This shaft joins a quadcopter's propeller and motor bell to the bearings. Heights in mm from the motor's mounting face.

- Bearings: bore 4, at 3.5 to 7.5 and 15 to 19. Inner rings are 6.2 across, with fixed shields outside them.
- Bell cap: bore 5.2 H7, from 21.4 to 25.5, chamfered to 5.8 below. It must not turn on the shaft.
- Propeller: bore 5.05, 7.5 high, on the cap, under an M5 lock nut 7 high.
- An M2.5 screw with a washer at 2.7 closes the lower end. A 4 x 1 O-ring round the journal, squeezed to 0.8 between washer and lower inner ring, takes up the end play.
- The bell must draw off by hand once that screw is out.
- Loads: nut pull up to 3 kN, thrust 22 N, torque 0.41 N m.
- 80,000 a year.

The nut's pull is the largest load by far, and it should stay out of the bearings. An 8 mm collar under the cap takes it, so the cap is gripped between collar and propeller. The contact is 24 mm², or 125 MPa.

Below the collar, a 5.6 mm step, 0.6 mm high, stands on the upper inner ring and keeps the collar off the shields. The journal is 3.99 mm, so it slides out by hand. The cap's seat is 5.236 mm, a press fit in the 5.2 bore.

The outside is a stepped pin with one collar, which suits cold heading from wire, with the M5 thread rolled. Heading can't form the bore, which is 38.3 mm long, 19 times its width, so each shaft is gun drilled after rolling and tapped M2.5 at its lower end. 420 stainless is then hardened, and journal and seat are ground.

A 2.05 mm bore runs right through and is the tapping size for the M2.5 screw. The thread still has about 10.9 mm² of steel, 275 MPa at 3 kN. The top at 41 mm stands 1 mm above the nut.

The model, in build123d:

```python
"""Motor shaft."""

import math
from build123d import *

TUBE_TOP = 19
CAP_CEILING = 21.4
SEAT_Z = 25.5
JOURNAL_D = 3.99
SHAFT_Z = 2.7
SHAFT_SEAT = 5.236
SHAFT_TOP = 41
END_THREAD = 4.5
SHAFT_STEP, STEP_H, SHAFT_COLLAR = 5.6, 0.6, 8  # the step stands on the inner ring, the collar takes the pull of the propeller nut
SHAFT_BORE = 2.05  # hollow throughout; the tapping size for M2.5
UP = (Align.CENTER, Align.CENTER, Align.MIN)


def outline(corners):
    """A face inside corners (x, y) or (x, y, radius)."""
    points, runs = [Vector(c[0], c[1]) for c in corners], []
    for k, (corner, p) in enumerate(zip(corners, points)):
        a, b = (points[k - 1] - p).normalized(), (points[(k + 1) % len(points)] - p).normalized()
        half = math.acos(max(-1, min(1, a.dot(b)))) / 2
        r = corner[2] if len(corner) > 2 else 0
        if half > math.pi / 2 - 1e-6:
            continue
        reach = r / math.tan(half)
        runs.append((p + a * reach, p + (a + b).normalized() * (r / math.sin(half) - r), p + b * reach))
    edges = []
    for (start, middle, end), following in zip(runs, runs[1:] + runs[:1]):
        if (end - start).length > 1e-6:
            edges.append(Edge.make_three_point_arc(start, middle, end))
        edges.append(Edge.make_line(end, following[0]))
    face = Face(Wire(edges))
    return face if face.normal_at().Z > 0 else -face


def turned(profile):
    """A solid of revolution about z from corners (radius, z)."""
    return Solid.revolve(Plane.XZ * outline(profile), 360, Axis.Z)


journal, step, collar, seat = JOURNAL_D / 2, SHAFT_STEP / 2, SHAFT_COLLAR / 2, SHAFT_SEAT / 2
with BuildPart() as shaft:
    add(turned([(0, SHAFT_Z), (journal - 0.2, SHAFT_Z), (journal, SHAFT_Z + 0.4), (journal, TUBE_TOP), (step, TUBE_TOP), (step, TUBE_TOP + STEP_H), (collar, TUBE_TOP + STEP_H),
                (collar, CAP_CEILING), (seat, CAP_CEILING), (seat, SEAT_Z - 0.6), (2.5, SEAT_Z - 0.2), (2.5, SHAFT_TOP - 0.6), (1.9, SHAFT_TOP), (0, SHAFT_TOP)]))
    with Locations((0, 0, SHAFT_Z)):
        Cylinder(SHAFT_BORE / 2, SHAFT_TOP - SHAFT_Z, align=UP, mode=Mode.SUBTRACT)
        Cylinder(1.25, END_THREAD, align=UP, mode=Mode.SUBTRACT)

result = shaft.part
```
